A simulator's footwell is an 8 mm deck that reaches far ahead of its supports. Two of these stiffeners run fore and aft under it. Datum: the deck's underside, y measured from the cradle's centre, forward negative.

- The deck rests near y = -62 and y = -300, and ends at y = -715.
- It has countersunk M5 holes over the stiffener at y = -120, -262, -437 and -640.
- A person steps in with 1,000 N at y = -560, shared by the two.
- A crosswise rib, 10 mm thick and 40 deep, passes at y = -285. It is open from above for 20.1 mm where they cross.
- Two cables cross the left stiffener at y = -185, 18 mm down. Each has a moulded USB-A plug, about 16 by 8 mm.
- A frame tube leaves no room behind y = -100.
- 40 a year.

Each one is a small cantilever: 500 N, 260 mm ahead of the front support, makes 130 Nm. An upright strip of 10 by 40 mm has a section modulus of 2,670 mm³, so it sees 49 MPa even without the deck's help. I laser cut it from 10 mm 6061 plate; that thickness also takes M5 threads in its edge.

It is 567 mm long. The depth is 40 mm from y = -200 to -400, where the bending is greatest, and tapers to 14 mm at the front end and 20 at the back.

The crossing slot is cut from below, the side that the step squeezes, and leaves 19.9 mm at the top. It is 10.6 mm wide, for plate at the top of its tolerance, and gap-filling epoxy passes the pressure across. Left empty, the remaining metal would see about 180 MPa. The 20 mm hole passes the cables' plugs one at a time; each is 18 mm across its corners.

CAD program (FreeCAD, mm):

```python
"""Keel. Its x is the brief's y, forward negative; its own y is the height, 0 at the deck's underside."""

import math
import FreeCAD as App
import Part
from FreeCAD import Vector

PITCH = {3: 0.5, 4: 0.7, 5: 0.8, 6: 1, 8: 1.25, 12: 1.75}
CORE = {3: 2.5, 4: 3.3, 5: 4.2, 6: 5, 8: 6.8, 12: 10.2}
RIB_T, RIB_H, RIB_PLAY, RIB_LEAD_DROP = 10, 40, 0.2, 18  # two keels and a cross rib, halved into each other under the front deck
RIB_SLOT_W = RIB_T + 0.6  # takes plate at the top of its rolling tolerance
KEEL_LEAD_Y = -185
KEEL_DEPTHS = {-105: 20, -200: RIB_H, -400: RIB_H, -672: 14}
CROSS_RIB_Y = -285
KEEL_SCREW_YS = (-120, -262, -437, -640)
Y = Vector(0, 1, 0)
Z = Vector(0, 0, 1)


def tapped(at, along, d, depth):
    thread = Part.makeCylinder(d / 2, depth, at, along)
    core = Part.makeCylinder(CORE[d] / 2, core_depth(d, depth), at, along)
    return thread.fuse(core)


def core_depth(d, depth):
    return depth + 2 * PITCH[d]


def outline(corners):
    """A face through (x, y) corners; a third number rounds that corner."""
    points = [Vector(c[0], c[1], 0) for c in corners]
    bends = []
    for i, c in enumerate(corners):
        p = points[i]
        if len(c) == 2:
            bends.append((p, None, p))
            continue
        r = c[2]
        before = (p - points[i - 1]).normalize()
        after = (points[(i + 1) % len(points)] - p).normalize()
        half = before.getAngle(after) / 2
        setback = r * math.tan(half)
        middle = p + (after - before).normalize() * (r / math.cos(half) - r)
        bends.append((p - before * setback, middle, p + after * setback))
    edges = []
    for i, (start, middle, end) in enumerate(bends):
        edges.append(Part.LineSegment(bends[i - 1][2], start).toShape())
        if middle is not None:
            edges.append(Part.Arc(start, middle, end).toShape())
    return Part.Face(Part.Wire(edges))


LEAD_HOLE_D = 20


def rib_holes(screws, leads):
    """A rib hangs under y = 0, its length along x."""
    return [
        *[tapped(Vector(x, 0, RIB_T / 2), -Y, 5, 10) for x in screws],
        *[Part.makeCylinder(LEAD_HOLE_D / 2, RIB_T + 2, Vector(x, -RIB_LEAD_DROP, RIB_T + 1), -Z) for x in leads],
    ]


KEEL_HOLES = rib_holes(KEEL_SCREW_YS, [KEEL_LEAD_Y])
depths = KEEL_DEPTHS
slots = [CROSS_RIB_Y]
slot_y = -RIB_H
holes = KEEL_HOLES

part = outline([(min(depths), 0), *[(x, -depths[x], 6) for x in sorted(depths)], (max(depths), 0)]).extrude(Z * RIB_T)
for x in slots:
    corner = Vector(x - RIB_SLOT_W / 2, slot_y - (RIB_H + RIB_PLAY) / 2, 0)
    part = part.cut(Part.makeBox(RIB_SLOT_W, RIB_H + RIB_PLAY, RIB_T, corner))
for hole in holes:
    part = part.cut(hole)

result = part.removeSplitter()
Part.show(result)
```
